Every rotor of a six-rotor drone needs a seat at the end of its arm, and builders choose their own motors. Datum: motor axis, +x outward.

- The plate lies on two metal clamps, each 8 × 38 mm, at x ±22. They have M3 threads at y ±15.5. A fixed screw head, 5.5 mm across and 3 mm high, stands in the middle of each.
- Motors are up to 48 mm across, with a flat base, a shaft end that may protrude and four screws from below: M3 on 19, 25 or 30 mm circles, or M4 on 30 mm.
- Three motor leads must get down into the open end of the arm tube, which ends at x 29.5 beneath the plate.
- The tube is 25 mm across and runs beneath the motor, 5.5 mm below the plate. The motor screws' heads and the shaft end must fit in that gap. A scallop 8 mm across, centred at x ±15, makes room for a screw's head beside each clamp.
- Lift is 24.5 N in a hover, with vibration at about 7,450 rpm.
- The motor must come away with the plate while the clamps stay put.
- 1,800 a year, for outdoor use.

The fixed screw heads set the thickness. They stand 3 mm high, so a 3.2 mm sheet with 6 mm holes round them keeps the heads below the motor's base. The sheet is FR4, drilled and routed.

Only the four corner screws hold the plate, so it lifts off with its motor. Their heads leave 48.3 mm between them, so a 48 mm motor just fits if it is well centred.

One seat takes every listed screw circle. Eight slots, 3.2 mm wide, run from the 19 mm circle to the 30 mm one, and each ends in a 4.2 mm hole for M4. An M3 screw on the 30 mm circle sits in that hole too, where its 5.5 mm head would bear on a rim of only 0.65 mm, so it needs a 7 mm washer. A 9 mm hole in the middle clears the shaft end, which must reach less than 8.7 mm below the motor's base, or it meets the tube.

The plate is 38 mm wide, like the clamps, and swells to 46 mm under the motor. Outboard it runs on into a rounded loop with a 17 × 26 mm opening over the tube's end. The leads go down through it and turn back into the tube.

The model, in build123d:

```python
"""Motor plate. Lifts off after its four corner screws, to take a motor up to 48 across; the clamps stay set on the tube."""

from build123d import *

WHEELBASE = 747
SPAN = 848
MOTOR_R = WHEELBASE / 2
EDGE_R = 1.5  # small corners of routed plates
M3_CLEAR = 3.4
HEAD_CLEAR_D = 6  # passes a screw's head
CLAMP_W = 38
CLAMP_BOLT_PITCH = 31  # across the tube
MOTOR_CLAMP_PITCH = 44
MOTOR_PLATE_T = 3.2  # stock sheet
MOUNT_HALF = 27  # motor axis to the square end of each plate
MOTOR_SEAT_D, SEAT_BLEND_R = 46, 15
TIP = SPAN / 2 - MOTOR_R
TIP_R, TIP_CORNER_R = 32, 13
LOOP_FROM, LOOP_TO, LOOP_W, LOOP_R = 28, 45, 26, 3.5
SHAFT_RELIEF_D = 9
MOTOR_SLOTS = 8
MOTOR_HOLES_FROM, MOTOR_HOLES_TO = 19, 30  # motor patterns 19, 25 and 30 across
MOTOR_SLOT_W, MOTOR_SLOT_END_D = 3.2, 4.2  # M3 along the slot, M4 at its end


def mount_outline(tip=None):
    """A strip as wide as the clamps that swells round the motor; with a tip, it runs on to a rounded end."""
    with BuildSketch() as outline:
        Rectangle(2 * MOUNT_HALF, CLAMP_W)
        if tip:
            with BuildSketch(mode=Mode.PRIVATE) as end:
                Rectangle(tip, CLAMP_W, align=(Align.MIN, Align.CENTER))
                with Locations((tip - TIP_R, 0)):
                    Circle(TIP_R, mode=Mode.INTERSECT)
                fillet(end.vertices().filter_by_position(Axis.X, MOUNT_HALF, tip - 1), TIP_CORNER_R)
            add(end.sketch)
        Circle(MOTOR_SEAT_D / 2)
        fillet([v for v in outline.vertices() if abs(abs(v.X) - MOUNT_HALF) < 0.01], EDGE_R)
        fillet([v for v in outline.vertices() if abs(v.X) < MOTOR_SEAT_D / 2 and abs(abs(v.Y) - CLAMP_W / 2) < 0.01], SEAT_BLEND_R)
    return outline.sketch


with BuildPart() as plate:
    extrude(mount_outline(TIP), MOTOR_PLATE_T)
    with BuildSketch():
        Circle(SHAFT_RELIEF_D / 2)
        # Keyhole slots for the motor's screws
        with PolarLocations((MOTOR_HOLES_FROM + MOTOR_HOLES_TO) / 4, MOTOR_SLOTS):
            SlotCenterToCenter((MOTOR_HOLES_TO - MOTOR_HOLES_FROM) / 2, MOTOR_SLOT_W)
        with PolarLocations(MOTOR_HOLES_TO / 2, MOTOR_SLOTS):
            Circle(MOTOR_SLOT_END_D / 2)
        with GridLocations(MOTOR_CLAMP_PITCH, CLAMP_BOLT_PITCH, 2, 2):
            Circle(M3_CLEAR / 2)
        # The lock screws' heads pilot the plate, and lie flush under the motor's base
        with GridLocations(MOTOR_CLAMP_PITCH, 0, 2, 1):
            Circle(HEAD_CLEAR_D / 2)
        # The motor's leads pass down through the loop into the tube's end
        with Locations(((LOOP_FROM + LOOP_TO) / 2, 0)):
            RectangleRounded(LOOP_TO - LOOP_FROM, LOOP_W, LOOP_R)
    extrude(amount=MOTOR_PLATE_T, mode=Mode.SUBTRACT)

result = plate.part
```
